The body of a 0.1–2.5 µL micropipette. Sizes in mm, heights from the nose's end.

- Lower rim at 102.5; hangs on a finger 20 thick.
- An ABS counter block, 17.5×21.2, enters from below to 155.4 and stays, without play, under 30 N upwards. It shows through a 5.4×22 side window at 142, under a snap-in lens 8.4×24×1.1.
- A nut 14.4 across, with two 2.2 slots, slides 11.75 down from a stop at 181, unturned.
- From above: a 6.8 plunger; a 12 spring standing at 183; a stop sleeve landing there on an 8.3 circle with 25 N; a calibration nut, M17×1 from 202; its friction ring, in a 15.4 bore at 200.
- Behind, 10.9–13.5 off the axis, an 8 wide ejector bar slides 7: stem and spring bear on 157.5 with 20 N, barbs catch under 155.4. Its collar, 17.5×24.6, slides in the rim.
- Ethanol wipes. 50,000 yearly.

The handle is one injection moulding in ABS. Two half shells would put a seam in the grip for ethanol to enter and would split the stops between two parts. ABS also lets the ABS counter be welded in, and a 0.25 mm step at 114.5 takes that joint.

Two long cores with 0.6° of draft meet at a 2 mm partition. Its underside stops the nut; its top carries the spring and takes the stop sleeve. The sleeve lands 3.4 mm inside the partition's 47 mm edge: 25 × 3.4/47 = 1.8 N mm per mm, or 6 × 1.8/2² = 3 MPa.

Two ribs run 20 mm down from the partition, past the nut's lowest position, and keep it from turning. A slotted ledge, 2.1 mm thick, gives the ejector both its stops: the stem lands on top and the barbs catch below.

The hook leaves 22 mm for the finger. Its underside is crowned, so its edges do not press.

The model, in build123d:

```python
"""Handle."""

from math import cos, radians, sin, sqrt, tan
from build123d import *

DRAFT = 0.6
TAPER = tan(radians(DRAFT))
PLAY = 0.2
ON_BASE = (Align.CENTER, Align.CENTER, Align.MIN)
FOOT, SHOULDER, CROWN, CROWN_SLOPE = 102.5, 196, 214.4, tan(radians(8))
BARREL_X, BARREL_R, HALF_WIDTH, FACET = -0.5, 11.2, 10.3, radians(17)
REAR_FOOT, REAR_TOP, NECK_X, NECK_R = 16.6, 18.1, -1, 11.7
WINDOW_Z, WINDOW_W, WINDOW_H, WINDOW_CORNER = 142, 5.4, 22, 1
LENS_W, LENS_H = 8.4, 24
LENS_T = 1.1
HOOK_X, HOOK_Z = -22.9, 203.3
HOOK = [  # about the hook's centre: angle, inner radius, half width, crown of the underside
    (-8, 11.6, 7, 2.5), (18, 11.5, 7, 2.4), (44, 11.6, 7, 1.9), (70, 11.4, 7, 1.1), (96, 11.3, 7, 0.7),
    (120, 11.2, 6.8, 0.6), (142, 11.2, 6.1, 0.5), (160, 11.1, 4.8, 0.3), (174, 11.1, 2.6, 0.1)]
HOOK_BACK = [(-27, 216.9), (-31.7, 214), (-34.2, 210), (-35, 204)]
WALL, CHANNEL_WALL = 1.6, 1.3
WELD_Z = 114.5
WELD_STEP = 0.25
COUNTER_SEAT, LEDGE, UPPER_STOP, SPRING_FLOOR = 155.4, 157.5, 181, 183
NUT_ROOM_R, CHAMBER_R, RIB_R, RIB_T, RIB_L = 8.1, 7.7, 5.2, 2, 20
CAL_D = 17
CAL_START = 202
SPIGOT_R = 3.4
BUTTON_Z = 207.2
STEM_X = 10.9
BAR_FRONT = 11.9
BAR_BACK = 13.5
BAR_W = 8
STRAP_W = 1.3
BARB = 0.9


def profile(*points):
    """A face in the XZ plane, to be revolved or extruded."""
    return Face(Wire.make_polygon([(x, 0, z) for x, z in points]))


def outline(z, inset, rear):
    """The handle's section: round front, flat sides, two facets and a bowed back at x = rear."""
    r, w, bow = BARREL_R - inset, HALF_WIDTH - inset, 1.1 - 0.2 * inset
    front = BARREL_X - sqrt(r * r - w * w)
    crease = BARREL_X + sqrt(BARREL_R**2 - HALF_WIDTH**2) - inset * tan(FACET / 2)
    y = w - (rear - bow - crease) * tan(FACET)
    with BuildSketch(Plane.XY.offset(z)) as section:
        with BuildLine():
            ThreePointArc((front, w), (BARREL_X - r, 0), (front, -w))
            ThreePointArc((rear - bow, y), (rear, 0), (rear - bow, -y))
            for side in (1, -1):
                Polyline((front, side * w), (crease, side * w), (rear - bow, side * y))
        make_face()
        fillet(section.vertices().sort_by(Axis.X)[-2:], 1)
    return section.sketch.face()


def wall_at(z):
    return WALL + (z - FOOT) * TAPER


def room(z, gap=0, rear=REAR_FOOT):
    """The section inside the handle's lower half, less a gap."""
    return outline(z, wall_at(z) + gap, rear - wall_at(z) - gap)


def channel(z, gap=0):
    """The section of the ejector channel, less a gap."""
    inset = CHANNEL_WALL + (SHOULDER - z) * TAPER + gap
    return outline(z, inset, REAR_TOP - inset)


def hook_section(angle, radius, half, crown):
    c, s = cos(radians(angle)), sin(radians(angle))
    with BuildSketch(Plane((HOOK_X, 0, HOOK_Z), x_dir=(c, 0, s), z_dir=(-s, 0, c))) as section:
        with BuildLine():
            ThreePointArc((radius + crown, half), (radius, 0), (radius + crown, -half))
            Polyline((radius + crown, half), (2 * BARREL_R, half), (2 * BARREL_R, -half), (radius + crown, -half))
        make_face()
    return section.sketch.face()


def sky():
    """All that lies above the sloping top of handle and hook."""
    with BuildPart() as above:
        with BuildSketch(Plane.XZ):
            with BuildLine():
                top = Line(*[(x, CROWN - x * CROWN_SLOPE) for x in (60, -18)])
                back = Spline(top @ 1, *HOOK_BACK, tangents=(top % 1, (-0.06, -1)))
                Polyline(back @ 1, (-35.2, 200), (-70, 200), (-70, 260), (60, 260), top @ 0)
            make_face()
        extrude(amount=40, both=True)
    return above.part


def window():
    """The opening over the counter, and the recess for the lens."""
    with BuildPart() as opening:
        for width, height, corner, depth in ((LENS_W + PLAY, LENS_H + PLAY, 0.5, LENS_T), (WINDOW_W, WINDOW_H, WINDOW_CORNER, 3)):
            with BuildSketch(Plane.XZ.offset(HALF_WIDTH - depth)):
                with Locations((0, WINDOW_Z)):
                    RectangleRounded(width, height, corner)
            extrude(amount=5)
    return opening.part


def chamber():
    """The handle's top bore: thread, a lead-in for the friction ring, and the room of the blow-out spring"""
    mouth = CAL_START - 0.8
    with BuildPart() as bore:
        revolve(profile((0, UPPER_STOP), (SPIGOT_R + PLAY, UPPER_STOP), (SPIGOT_R + PLAY, SPRING_FLOOR),
                        (CHAMBER_R - (mouth - SPRING_FLOOR) * TAPER, SPRING_FLOOR), (CHAMBER_R, mouth), (CHAMBER_R + 0.3, CAL_START),
                        (CAL_D / 2, CAL_START), (CAL_D / 2, 250), (0, 250)), Axis.Z)
    return bore.part


with BuildPart() as ejector_room:
    loft([channel(LEDGE), channel(SHOULDER)], ruled=True)
    with Locations((16, 0, SHOULDER)):
        Box(30, 30, 30, align=ON_BASE)
    with Locations((NECK_X, 0, LEDGE)):
        Cone(NECK_R, NECK_R - 70 * TAPER, 70, align=ON_BASE, mode=Mode.SUBTRACT)
with BuildPart() as nut_room:
    with Locations((BARREL_X, 0, COUNTER_SEAT)):
        height = UPPER_STOP - COUNTER_SEAT
        Cone(NUT_ROOM_R, NUT_ROOM_R - height * TAPER, height, align=ON_BASE)
    with BuildSketch(Plane.XY.offset(UPPER_STOP)):  # two ribs guide the volume nut
        with GridLocations(0, 2 * RIB_R + 4, 1, 2):
            Rectangle(RIB_T, 4)
    extrude(amount=-RIB_L, taper=DRAFT, mode=Mode.SUBTRACT)
with BuildPart() as handle:
    rear = REAR_FOOT + (REAR_TOP - REAR_FOOT) * (220 - FOOT) / (SHOULDER - FOOT)
    loft([outline(FOOT, 0, REAR_FOOT), outline(220, 0, rear)], ruled=True)
    loft([hook_section(*row) for row in HOOK])
    add(sky(), mode=Mode.SUBTRACT)
    for low, high, gap in ((FOOT, WELD_Z, -WELD_STEP), (WELD_Z, COUNTER_SEAT, 0)):
        loft([room(low, gap), room(high, gap)], ruled=True, mode=Mode.SUBTRACT)
    add([ejector_room.part, nut_room.part], mode=Mode.SUBTRACT)
    top = [edge for face in handle.faces() if face.normal_at().Z > 0.3 and face.center().Z > BUTTON_Z for edge in face.edges()]
    fillet([edge for edge in top if top.count(edge) == 1], 0.35)
    with BuildSketch(Plane.XY.offset(COUNTER_SEAT)):  # the pusher's slot; the spring stands before and behind it
        with Locations((BAR_BACK + PLAY, 0)):
            Rectangle(BAR_BACK - STEM_X + 2 * PLAY, BAR_W + 2 * PLAY, align=(Align.MAX, Align.CENTER))
        with Locations((BAR_FRONT - PLAY, 0)):
            Rectangle(2, BAR_W - 2 * (STRAP_W + BARB), align=(Align.MAX, Align.CENTER), mode=Mode.SUBTRACT)
    extrude(amount=LEDGE - COUNTER_SEAT, mode=Mode.SUBTRACT)
    add([chamber(), window()], mode=Mode.SUBTRACT)

result = handle.part
```
